Spring cylinders that relieve a robot's shoulder drive hang on short overhung pivots, and each pivot carries 4 kN across its axis while the eye on it swings. The casting offers a flat face with a bore 32 mm wide and 16 mm deep, and an M12 thread in its floor; the eye's plain bearing has a 25 mm bore and an inner ring 20 mm wide, with its middle 55 mm out from the face. The eye itself is 26 mm wide, with a 38 mm opening round the ring. Four go in each robot, 2,400 a year, in a dusty hall.

The pivot is turned in one piece from 42CrMo4 and zinc plated. A 13.5 mm hole runs through it, so one long M12 screw clamps bearing, stud and casting together.

The spigot is 15 mm long in a 16 mm bore, so the 46 mm collar, not the end, seats on the face. The moment there is 4 kN × 55 mm = 220 N m. On the hollow 32 mm section alone that would be 71 MPa, and the wide collar helps.

The collar stops 39 mm out, 3 mm short of the eye. A 31 mm neck then enters the eye's opening and gives the bearing ring its shoulder at 45 mm.

The journal is 19.5 mm long for a ring of 20, so the screw's washer presses on the ring and not on the stud. Its light interference fit keeps the ring from creeping while the eye swings.

The part in build123d (millimetres):

```python
"""Balancer stud. Z points out of the casting from the spigot's inner end; the casting's face is at z = 15."""

import math
from collections import namedtuple
from build123d import *

LEAD_IN = 1
LIGHT_PRESS = 0.012
SLIP = 0.04
PITCH = {3: 0.5, 4: 0.7, 5: 0.8, 6: 1, 8: 1.25, 10: 1.5, 12: 1.75, 16: 2, 20: 2.5, 24: 3}
CLEAR = {3: 3.4, 4: 4.5, 5: 5.5, 6: 6.6, 8: 9, 10: 11, 12: 13.5, 16: 17.5, 24: 26}
EYE_BALL = 20


def block(x0, x1, y0, y1, z0, z1, mode=Mode.ADD):
    add(Pos(x0, y0, z0) * Solid.make_box(x1 - x0, y1 - y0, z1 - z0), mode=mode)


def turned(profile):
    """Revolves an outline of (diameter, z) points about Z."""
    with BuildSketch(Plane.XZ) as half:
        Polygon(*[(d / 2, z) for d, z in profile], align=None)
    revolve(half.sketch, Axis.Z)


def stepped(outside, inside=(), edge=LEAD_IN):
    """Outline of a turned piece from z = 0 up, by its steps (diameter, z where it ends); proud corners are chamfered, but for a groove's."""
    def run(steps):
        starts = [0, *(z for _, z in steps)]
        return [point for (d, z), start in zip(steps, starts) for point in ((d, start), (d, z))]
    points = run(outside) + run(inside or [(0, outside[-1][1])])[::-1]
    points = [b for a, b, c in zip([points[-1], *points], points, [*points[1:], points[0]]) if a[0] or b[0] or c[0]]
    grooves = {(d, z) for steps, sign in ((outside, 1), (inside, -1)) for p, q, r in zip(steps, steps[1:], steps[2:])
               if sign * q[0] < min(sign * p[0], sign * r[0]) for d, z in ((p[0], p[1]), (r[0], q[1]))}
    out = []
    for a, b, c in zip([points[-1], *points], points, [*points[1:], points[0]]):
        back, on = Vector((a[0] - b[0]) / 2, a[1] - b[1]), Vector((c[0] - b[0]) / 2, c[1] - b[1])
        size = min(edge, back.length / 2, on.length / 2)
        proud = b[0] and on.cross(back).Z > 0 and b not in grooves
        out += [(b[0] + 2 * size * v.X, b[1] + size * v.Y) for v in (back.normalized(), on.normalized())] if proud else [b]
    return [p for p, q in zip(out, [*out[1:], out[0]]) if math.dist(p, q) > 1e-6]


def flare(lead):
    """By how much a lead-in (length, angle to the axis) changes a diameter."""
    return 2 * lead[0] * math.tan(math.radians(lead[1]))


Pad = namedtuple("Pad", "way at d high island", defaults=(12, 0))  # a faced circle, or a ring round a spigot
Flat = namedtuple("Flat", "way box")  # a faced rectangle: the box of metal that goes
Seat = namedtuple("Seat", "way at steps cast groove fit lead", defaults=(0, None, True, (LEAD_IN, 45)))  # steps (d, depth); groove (d, from, to); lead (depth, angle)
Holes = namedtuple("Holes", "way at d depth sink ream mouth", defaults=(None, False, 0))  # sink: counterbore (d, depth); mouth: countersink
Taps = namedtuple("Taps", "way at d depth drilled pitch", defaults=(None, None))
WAYS = {"+X": (1, 0, 0), "-X": (-1, 0, 0), "+Y": (0, 1, 0), "-Y": (0, -1, 0), "+Z": (0, 0, 1), "-Z": (0, 0, -1)}


def direction(way):
    """A way is an axis by its name, or a vector."""
    return WAYS.get(way, way)


def tap_sizes(taps):
    """Pitch, core diameter and drilled depth of tapped holes."""
    pitch = taps.pitch or PITCH[taps.d]
    return pitch, taps.d - pitch, taps.drilled or taps.depth + 3 * pitch


def machine(cuts):
    """Cuts the features, one after the other, from the part that is being built."""
    for cut in cuts.values():
        if isinstance(cut, Flat):
            block(*cut.box, mode=Mode.SUBTRACT)
            continue
        if isinstance(cut, Pad):
            edge = [(cut.island, cut.high), (cut.d, cut.high), (cut.d, 0), (cut.island, 0)]
        else:
            if isinstance(cut, Seat):
                steps = list(cut.steps)
                if cut.groove:
                    steps = [(steps[0][0], cut.groove[1]), (cut.groove[0], cut.groove[2]), *steps]
            elif isinstance(cut, Taps):
                _, core, drilled = tap_sizes(cut)
                steps = [(cut.d, cut.depth)] + [(core, drilled)] * (drilled > cut.depth)
            else:
                steps = [cut.sink] * bool(cut.sink) + [(cut.d, cut.depth)]
            wall = [p for (d, deep), top in zip(steps, [0, *(s[1] for s in steps)]) for p in ((d, -top), (d, -deep))]
            if isinstance(cut, Seat) and cut.fit:
                wall[:1] = [(steps[0][0] + flare(cut.lead), 0), (steps[0][0], -cut.lead[0])]
            if isinstance(cut, Holes) and cut.mouth:
                wall[:1] = [(cut.mouth, 0), (cut.d, (cut.d - cut.mouth) / 2)]
            edge = [(0, 0), *wall, (0, -steps[-1][1])]
        tool = Solid.revolve(Face(Wire.make_polygon([(d / 2, 0, z) for d, z in edge])), 360, Axis.Z)
        add([place * tool for place in places(cut)], mode=Mode.SUBTRACT)


def places(cut, lift=0):
    """Where screws, pins and rings stand on a feature: Z points out of the metal."""
    return [Plane(p, z_dir=direction(cut.way)).location * Pos(0, 0, lift) for p in cut.at]


FORK = 75
STUD_SPIGOT = (32, 16)


def stud(collar, neck, journal):
    """A hollow journal that one screw clamps, with its bearing, into a bored seat."""
    z = STUD_SPIGOT[1] - 1
    return stepped([(STUD_SPIGOT[0] - SLIP, z), (collar[0], z + collar[1]), (31, z + neck), (25 + LIGHT_PRESS, z + neck + journal)], [(CLEAR[12], z + neck + journal)], 0.5)


BALANCER_W = 130
BALANCER_STUD = stud((46, 39), BALANCER_W - FORK - EYE_BALL / 2, EYE_BALL - 0.5)
profile = BALANCER_STUD
cuts = None

with BuildPart() as part:
    turned(profile)
    machine(cuts or {})

result = part.part
```
